Between a gearbox housing and its flat end cover lies a joint that must hold synthetic gear oil at up to 90 °C and about 0.3 bar, and keep out hose water. From the middle of the joint, the housing's opening measures 47 x 101 mm with 2.5 mm corners, the cover's locating lip of 46.4 x 100.4 mm passes into it, and both faces share an outline of 51.5 x 124 mm with a 67 x 68 mm widening at mid-height. Six M4 screws stand at (±20, ±55) and (±28, 0) mm and should draw the cover to 0.85 mm from the housing, where its outside lies flush with the mounting pads; 2,500 joints are made a year.

A flat seal cut from sheet suits this joint, because the cover has plain faces and no groove. Nitrile rubber stands the oil and 90 °C. Sheet of 1 mm squeezed to 0.85 mm is compressed by 15%, enough to follow the small unevenness of a cast cover.

The outside follows the joint's outline. The opening is 46.6 x 100.6 mm, so it just clears the locating lip, which also centres the gasket during assembly. That leaves a strip of rubber 2.45 mm wide along the sides and between the opening and the screw holes. Its inner 0.2 mm overhangs the housing's larger opening, so 2.25 mm of it seals. This is narrow, so the holes are kept to 4.5 mm. A steel-rule die cuts outline, opening and holes in one stroke, and they stay true to each other.

The model, in build123d:

```python
"""Cover gasket."""

from build123d import *

GASKET = 1
CLEAR = {3: 3.4, 4: 4.5, 6: 6.6, 8: 9}
MOUTH_W = 47
MOUTH_H = 101
MOUTH_R = 2.5
COVER_W, COVER_H, COVER_EAR_W, COVER_EAR_H = 51.5, 124, 67, 68
COVER_SCREW_Z = 55
COVER_SCREWS = [(x * 20, z * COVER_SCREW_Z) for x in (-1, 1) for z in (-1, 1)] + [(-28, 0), (28, 0)]


def rounded(width, height, radius, plane=Plane.XY, at=(0, 0)):
    with BuildSketch(plane) as sketch:
        with Locations(at):
            RectangleRounded(width, height, radius)
    return sketch.sketch


def cover_outline(plane=Plane.XY):
    with BuildSketch(plane) as sketch:
        Rectangle(COVER_W, COVER_H)
        Rectangle(COVER_EAR_W, COVER_EAR_H)
        fillet([v for v in sketch.vertices() if abs(v.Y) > COVER_EAR_H / 2 + 1 or abs(v.X) > COVER_W / 2 + 1], 2.5)
    return sketch.sketch


with BuildPart() as gasket:
    extrude(cover_outline(), GASKET)
    extrude(rounded(MOUTH_W - 0.4, MOUTH_H - 0.4, MOUTH_R), GASKET, mode=Mode.SUBTRACT)
    with Locations(*COVER_SCREWS):
        Hole(CLEAR[4] / 2)

result = gasket.part
```
